Two front arms of a folding toy quadcopter, left and right, each need a lower half that houses the rotor gear and lands on the floor. From the hinge axis, with x along the arm and z from the seam between its halves, the arm turns 137° on a 5.6 mm post over a thrust face at z −3.5; a sprung tooth, 5.1 mm behind the axis, with a 0.5 mm tip and 55° flanks, presses up with about 6 N and must hold the arm at both ends only. The body's knuckle, a wall round the root, stops the arm: open, on a radial end face 45° off the arm's line, and folded, along the arm's flank. The motor's two 0.7 mm leads leave through the root, round the post. The upper half brings 3.5 mm bosses to z −1 at x 17 and 31 for 1.7 × 5 mm screws, and its round end has an 11.5 mm inner radius about the rotor axis at x 55. There an 18.4 mm gear turns, its pinion's shaft at x 44.65 reaching z −14. A guard's two pegs, which taper from 2.36 mm at z 3 to 2.26 mm at z −1.1, enter 13 mm from the rotor axis at ±51°, and its 5 mm wide hook catches at the tip at z −4.3. The floor is at z −21; 200,000 a year.

Gear housing, foot, hinge eye and detent all face along z, so a plain two-plate mould makes them in one ABS piece with 1 mm walls.

A disc 11.5 mm across under the root carries notches 0.7 mm deep, which the tooth enters by 0.6 mm, at 0° and at both +137° and −137°. One piece therefore serves left and right, and clicks only open and fully folded.

The cup round the gear narrows to a nose round the pinion. It is 16 mm deep, which leaves 1 mm under the motor shaft's end, and has five vents. A conical foot below it reaches the floor, so landings bypass the gear.

Screws alone would let the halves skew at the far end. Two lips, 3 mm long and 0.7 mm thick, rise 1.2 mm into the upper half with 0.07 mm of play and line up the peg holes. A 6 mm wide lug at the tip takes the guard's hook.

The model, in FreeCAD:

```python
"""Front arm bottom."""

import math
import FreeCAD as App
import Part
from FreeCAD import Vector


def polar(radius, angle, x=0, y=0):
    return x + radius * math.cos(math.radians(angle)), y + radius * math.sin(math.radians(angle))


SEAM = 21  # over the floor
WALL = 1
DRAFT = 1.5
BOSS_DRAFT = 0.7
SHUT_DRAFT = 3
ARM = 55
FRONT_FOLD = 137
CLEAR = 1.9
HEAD_WELL = 3.6
BOSS_D = 3.5
WELL_D = 5.8
SPIGOT, SPIGOT_PLAY, SCREW_FLOOR = 1, 0.25, 1  # a boss enters its socket so far and with that play; the floor under a screw's head
SCREW_SEAT = -SPIGOT - SCREW_FLOOR
ARM_W, POD_R = 12, 12.5
ARM_RIM = [*[(*polar(ARM_W / 2, a), 4.4) for a in (180, 150, 120, 90)], (3.5, ARM_W / 2, 4.4),
           (9, ARM_W / 2, 4.4), (18, 5.8, 4.4), (27, 5.7, 4.4), (35, 6.2, 4.8), (41, 7.7, 5.8), (46, 10, 7.4),
           *[(*polar(POD_R, a, ARM), 8.6) for a in (110, 88, 66, 44, 22, 0)]]
ARM_BOTTOM_H, ARM_BOTTOM_DROP = 3, 0.06
CUP_R, CUP_NOSE_R, CUP_NOSE_X, CUP_TOP, CUP_DEPTH, CUP_ROUND = 11.3, 6.2, 44, 2, 16, 2.6  # the gear cup under the pod
POST_D, EYE_PLAY, EYE_D = 5.6, 0.2, 7.8  # the post stands on the lower shell, and holds its arm before the upper shell goes on
EYE_BORE = POST_D + EYE_PLAY
EYE_BOTTOM = -3.4
WIRE_WINDOW_H = 1.4
STOP_ANGLE, STOP_LEAN, NECK_R = 45, 3, 6.1  # open, a radial shoulder of the arm butts on the end of the knuckle's wall
CLICK_DISC_D = 11.5
CLICK_R, CLICK_L, CLICK_TIP, CLICK_FLANK = 5.1, 1.8, 0.5, 55  # the detent's tooth, which enters notches under the arm's root
CLICK_DEPTH = 0.6
ARM_SCREWS = (17, 31)
EAR_R, EAR_ANGLE, EAR_D, EAR_HOLE = 13, 51, 5.6, 2.3
FOOT_D, CUP_VENTS = 5, (-100, -50, 0, 50, 100)
LUG_R, LUG_W, LUG_H = 12.3, 6, 4.2  # under the pod's tip, for a guard's hook
POD_LIP_ANGLE, POD_LIP_L, POD_LIP_T, POD_LIP_H, POD_LIP_PLAY = 82, 3, 0.7, 1.2, 0.07  # two lips of the arm bottom enter the top, and line up eye and ears

ORIGIN, Z_AXIS = Vector(0, 0, 0), Vector(0, 0, 1)


def lean(length, angle=BOSS_DRAFT):
    return abs(length) * math.tan(math.radians(angle))


def both_sides(half):
    """The whole outline from its half, which starts and ends on the line of symmetry."""
    return half + [(x, -y, c) for x, y, c in half[-2:0:-1]]


def merged(shape):
    """The shape with its split faces and edges joined, also across the seam of a closed surface."""
    unify = Part.ShapeUpgrade.UnifySameDomain(shape, True, True, True)
    unify.allowInternalEdges(False)
    unify.build()
    return unify.shape()


def polygon(corners):
    points = [Vector(*c) for c in corners]
    return Part.makePolygon(points + points[:1])


def hull(outline, height, wall=0.0, side=1, full=2.4, slope=(0, 0)):
    """A smooth half body on a clockwise rim at z = 0, above it or (side -1) below. Its sides lean in by the draft and round over into a flat top,
    which may slope. full: 2 gives an elliptic section, 4 a nearly square one. With wall: the room inside."""
    rim = [Vector(x, y, 0) for x, y, _ in outline]
    steps = [b - a for a, b in zip(rim, rim[1:] + rim[:1])]
    along = [(a / a.Length ** 2 + b / b.Length ** 2).normalize() for a, b in zip(steps[-1:] + steps, steps)]
    inward = [Vector(t.y, -t.x, 0) for t in along]
    crown = [p + n * c for p, n, (_, _, c) in zip(rim, inward, outline)]
    spacing, levels = [0.0], []
    for s in steps:
        spacing.append(spacing[-1] + s.Length)
    for angle in range(0, 91, 10):
        (cos, sin), points = polar(1, angle), []
        up = min(sin / (abs(cos) ** full + sin ** full) ** (1 / full), 1)
        for p, n, c in zip(rim, inward, crown):
            q = c + (p + n * (wall + lean(height * up, DRAFT)) - c) * (1 - up ** full) ** (1 / full)
            points.append(Vector(q.x, q.y, side * (height - wall + slope[0] * q.x + slope[1] * q.y) * up))
        curve = Part.BSplineCurve()
        curve.interpolate(Points=points, PeriodicFlag=True, Parameters=spacing)
        levels.append(Part.Wire([curve.toShape()]))
    return Part.makeLoft(levels, True, False, False, 8)


def post(d, root, tip, draft=BOSS_DRAFT):
    """A round boss or pin, d across at its tip and drafted toward its root."""
    return Part.makeCone(d / 2 + lean(tip - root, draft), d / 2, abs(tip - root), Vector(0, 0, root), Vector(0, 0, tip - root))


def rod(d, z0, z1):
    return Part.makeCylinder(d / 2, abs(z1 - z0), Vector(0, 0, min(z0, z1)))


def between(*levels):
    """A solid with straight sides through polygons, each given as (corners, z)."""
    return Part.makeLoft([polygon([(x, y, z) for x, y in corners]) for corners, z in levels], True, True)


def rib(x0, x1, y0, y1, root, tip, draft=BOSS_DRAFT):
    """A block with these sizes at its tip, drafted toward its root."""
    return between(*[([(x0 - m, y0 - m), (x1 + m, y0 - m), (x1 + m, y1 + m), (x0 - m, y1 + m)], z) for m, z in ((lean(tip - root, draft), root), (0, tip))])


def turned(profile, angle=360):
    """A solid of revolution about z from its (radius, z) corners; a sector lies evenly about +x."""
    return Part.Face(polygon([(*polar(r, -angle / 2), z) for r, z in profile])).revolve(ORIGIN, Z_AXIS, angle)


def screw_well(depth):
    """The hole for a screw that goes up into a boss, with the socket for that boss and the well for its head."""
    return rod(CLEAR, SCREW_SEAT - 1, 1).fuse([post(BOSS_D + SPIGOT_PLAY, 1, -SPIGOT, 3), post(HEAD_WELL, -depth, SCREW_SEAT)])


POD = Vector(ARM, 0, 0)
EARS = [Vector(*polar(EAR_R, s * EAR_ANGLE, ARM), 0) for s in (1, -1)]


def gear_cup(wall):
    """Round the gear, and drawn out toward the pinion."""
    turn = math.degrees(math.acos((CUP_NOSE_R - CUP_R) / (ARM - CUP_NOSE_X)))
    levels = []
    for z, less in ((-CUP_TOP + wall, wall), (-CUP_DEPTH + wall, wall + lean(CUP_DEPTH - CUP_TOP, DRAFT))):
        big, small = ([Vector(*polar(r - less, a, x), z) for a in angles]
                      for r, x, angles in ((CUP_R, ARM, (turn, 0, -turn)), (CUP_NOSE_R, CUP_NOSE_X, (-turn, 180, turn))))
        levels.append(Part.Wire([
            Part.Arc(*big).toShape(),
            Part.LineSegment(big[-1], small[0]).toShape(),
            Part.Arc(*small).toShape(),
            Part.LineSegment(small[-1], big[0]).toShape(),
        ]))
    cup = Part.makeLoft(levels, True, True)
    floor_edges = [e for e in cup.Edges if e.CenterOfMass.z < -CUP_DEPTH + wall + 0.1]
    return cup.makeFillet(CUP_ROUND - wall, floor_edges)


def stop_shoulders(side, wall):
    """A notch in each side of the root."""
    levels = []
    for z in (-0.5, 5):
        more = lean(z + 0.5, STOP_LEAN) - 0.03
        heel = polar(1.5 * wall + more, STOP_ANGLE - 90, *polar(NECK_R - 0.6 * wall - more, STOP_ANGLE))
        levels.append(([heel, polar(6, STOP_ANGLE, *heel), polar(6, STOP_ANGLE + 107, *heel)], side * z))
    notch = between(*levels)
    return [notch, notch.mirror(ORIGIN, Vector(0, 1, 0))]


def arm_skin(wall=0.0):
    foot = post(FOOT_D - 2 * wall, -CUP_DEPTH + 2, -SEAM + wall, 12)
    tray = hull(both_sides(ARM_RIM), ARM_BOTTOM_H, wall, -1, slope=(ARM_BOTTOM_DROP, 0))
    if wall:
        tray = merged(tray.cut([post(EAR_D - 3 * (WALL - wall), -8, 1).translated(ear) for ear in EARS]))
    else:
        tray = merged(tray.fuse(post(CLICK_DISC_D, -0.8, EYE_BOTTOM)))
    tray = merged(tray.cut(stop_shoulders(-1, wall)))
    return merged(tray.fuse([gear_cup(wall), foot.translated(POD)]))


def wire_window(side):
    """The root is open all round the eye, for the motor's leads."""
    return rib(-8, 1, -8, 8, -side * 0.5, side * WIRE_WINDOW_H, 3)


def click_tooth(tip, length, deeper=0.0):
    """A wedge behind the hinge with its tip at that level; deeper carries its flanks on past the tip."""
    half = [(CLICK_TIP / 2 + lean(1, 90 - CLICK_FLANK) * down, tip - down) for down in (-deeper, 1.5)]
    corners = half[::-1] + [(-y, z) for y, z in half]
    return Part.Face(polygon([(-CLICK_R - length / 2, y, z) for y, z in corners])).extrude(Vector(length, 0, 0))


def pod_lip():
    """Rises from the pod's wall on +x past the seam, with a lead-in at its tip."""
    face = POD_R - WALL - POD_LIP_PLAY
    back, root = face - POD_LIP_T, -3.6
    profile = [(back - lean(POD_LIP_H - root), root), (POD_R - 1.5 * WALL, root), (POD_R - WALL / 2, 0), (face, 0),
               (face - lean(POD_LIP_H - 0.5, SHUT_DRAFT), POD_LIP_H - 0.5), (back + 0.4, POD_LIP_H), (back, POD_LIP_H)]
    return turned(profile, 30).common(rib(0, POD_R, -POD_LIP_L / 2, POD_LIP_L / 2, root, POD_LIP_H))


def slot(length, width, z, height):
    """An upright slot along x, with its overall length."""
    r, x = width / 2, (length - width) / 2
    return Part.Face(Part.Wire([
        Part.LineSegment(Vector(-x, -r, z), Vector(x, -r, z)).toShape(),
        Part.Arc(Vector(x, -r, z), Vector(x + r, 0, z), Vector(x, r, z)).toShape(),
        Part.LineSegment(Vector(x, r, z), Vector(-x, r, z)).toShape(),
        Part.Arc(Vector(-x, r, z), Vector(-x - r, 0, z), Vector(-x, -r, z)).toShape(),
    ])).extrude(Vector(0, 0, height))


bosses = [post(EYE_D, -2.5, 0)]
for x in ARM_SCREWS:
    bosses.append(post(WELL_D, -ARM_BOTTOM_H - ARM_BOTTOM_DROP * x + 0.6, 0).translated(Vector(x, 0, 0)))
for s in (1, -1):
    bosses.append(pod_lip().rotated(ORIGIN, Z_AXIS, s * POD_LIP_ANGLE).translated(POD))

openings = [post(EYE_BORE, 1, EYE_BOTTOM), post(EYE_BORE - 0.2, EYE_BOTTOM, EYE_BOTTOM + 0.4, 45)]
for angle in (0, FRONT_FOLD, -FRONT_FOLD):  # it clicks only open and fully folded, on the left as on the right
    openings.append(click_tooth(EYE_BOTTOM + CLICK_DEPTH, CLICK_L + 0.6, 0.1).rotated(ORIGIN, Z_AXIS, angle))
for x in ARM_SCREWS:
    openings.append(screw_well(7).translated(Vector(x, 0, 0)))
for ear in EARS:
    openings.append(rod(EAR_HOLE, -5, 1).translated(ear))
for a in CUP_VENTS:
    vent = slot(3.4, 1.3, -CUP_DEPTH - 1, 3)
    openings.append(vent.rotated(ORIGIN, Z_AXIS, a + 90).translated(Vector(*polar(6, a, ARM), 0)))

lug = post(2 * LUG_R, -0.5, -LUG_H).common(rib(CUP_R - 1, POD_R, -LUG_W / 2, LUG_W / 2, -0.5, -LUG_H, 3))
arm = merged(arm_skin().fuse([post(EAR_D - 0.1, 0, -1.6).translated(ear) for ear in EARS] + [lug.translated(POD)]))
arm = merged(arm.cut([arm_skin(WALL), wire_window(-1)]))
arm = merged(arm.fuse(bosses))
arm = merged(arm.cut(openings))

result = arm
Part.show(result)
```
